A ball bearing in an aluminium housing must not move under 78 N of thrust in either direction. Your part presses its outer ring, 37 mm across, forward against a ledge of 33 mm bore.

Measured rearward from the bearing's rear face, the housing has a 38.2 mm relief to 1.3 mm and an M38 × 0.75 thread from there to 4.1 mm. The bearing's inner ring turns and is 28.8 mm across. A shaft collar 31 mm across, with its front face at 5.1 mm, turns there and comes in from behind with the rotor. The rotor begins at 7.1 mm, and the windings leave 43 mm of diameter. Access for tightening is from behind, before the rotor goes in. The joint warms and cools daily. We fit one per actuator, 1,500 a year.

Only the outer ring may be touched, so the bore is 33 mm, like the ledge opposite. That also leaves 1 mm round the 31 mm collar. The nut is 7075 aluminium, which grows with the housing, and is turned from bar. Thread and clamping face are cut in one chucking, so that the face presses squarely.

A nose 1 mm long and 36.6 mm across reaches through the relief to the bearing. Behind it about three turns of thread engage, ample for 78 N. Left dry, the nut could unscrew, though, for the clamp eases as the joint warms: over the bearing's 7 mm width, steel grows about 3 µm less than aluminium for a rise of 40 °C. The nut is therefore fitted with a medium-strength threadlocker that cures on aluminium. It goes on the nut's degreased thread, not into the housing's, so that the excess gathers at the rear, away from the bearing, and is wiped off. The rear end stands 1.6 mm out of the thread, where four slots, 3.2 mm wide and 1.2 deep, take a pronged socket. Slots keep the tool inside the nut's own diameter, clear of the windings. The whole nut is 5.7 mm long and ends 1.4 mm before the rotor.

CAD program (FreeCAD, mm):

```python
"""Ring nut. It clamps the front bearing's outer ring to the housing's ledge; a pronged socket drives it by its slots.

Z = 0 is the nut's slotted rear end and Z points forward; the bearing's rear face lies at Z = 5.7.
"""

import FreeCAD as App
import Part
from FreeCAD import Vector

EDGE = 0.3
FINE_EDGE = 0.2
LEAD_IN = 0.5
LENGTH = 70.4
FLANGE_H, SPLINE_H, RACE_PROUD, RING_H, BRIM_H = 3, 6.5, 1, 16, 3
Z_FLANGE = LENGTH - FLANGE_H
Z_SPLINE = Z_FLANGE - SPLINE_H
Z_RING_TOP = Z_SPLINE - RACE_PROUD
Z_RING = Z_RING_TOP - RING_H
Z_FRONT = Z_RING - BRIM_H
PILOT_H = 1.2
FRONT_WALL = 2.7
LEDGE_D = 33
NUT_D = 38
NUT_THREAD_H = 2.8  # fitted with medium-strength threadlocker, put on the nut's thread
NUT_RELIEF_W = 1.3
NUT_END_D, NUT_COLLAR_H, NUT_SLOTS, NUT_SLOT_W, NUT_SLOT_H = 36.6, 1.6, 4, 3.2, 1.2
Z_WALL = Z_FRONT + PILOT_H - FRONT_WALL
Z_NUT = Z_WALL - NUT_COLLAR_H
Z_NUT_RELIEF = Z_WALL + NUT_THREAD_H
Z_FRONT_BEARING = Z_NUT_RELIEF + NUT_RELIEF_W


def turned(datum, outside, inside):
    """A turned piece's two contours, as rows (diameter, height, chamfer) from the bottom up, measured from its datum face."""
    return [[(row[0], row[1] - datum, row[2] if len(row) > 2 else 0) for row in rows] for rows in (outside, inside)]


RING_NUT = turned(
    Z_NUT,
    [(NUT_END_D, Z_NUT), (NUT_END_D, Z_WALL), (NUT_D, Z_WALL), (NUT_D, Z_NUT_RELIEF + EDGE, LEAD_IN),
     (NUT_END_D, Z_NUT_RELIEF + EDGE), (NUT_END_D, Z_FRONT_BEARING)],
    [(LEDGE_D, Z_NUT), (LEDGE_D, Z_FRONT_BEARING, FINE_EDGE)])


def corners(contours):
    """The corners of a turned piece's half section: up the outside, down the inside, chamfers cut."""
    outside, inside = contours
    rows = [(Vector(d / 2, 0, z), edge) for d, z, edge in outside + inside[::-1]]
    points = []
    for k, (point, edge) in enumerate(rows):
        neighbours = rows[k - 1][0], rows[(k + 1) % len(rows)][0]
        points += [point + (other - point).normalize() * edge for other in neighbours] if edge else [point]
    return points


def half_section(contours):
    points = corners(contours)
    return Part.Face(Part.makePolygon(points + points[:1]))


nut = half_section(RING_NUT).revolve(Vector(0, 0, 0), Vector(0, 0, 1), 360)
slot = Part.makeBox(NUT_D / 2, NUT_SLOT_W, NUT_SLOT_H, Vector(NUT_D / 4, -NUT_SLOT_W / 2, 0))
for k in range(NUT_SLOTS):
    nut = nut.cut(slot.rotated(Vector(0, 0, 0), Vector(0, 0, 1), k * 360 / NUT_SLOTS))

result = nut
Part.show(result)
```
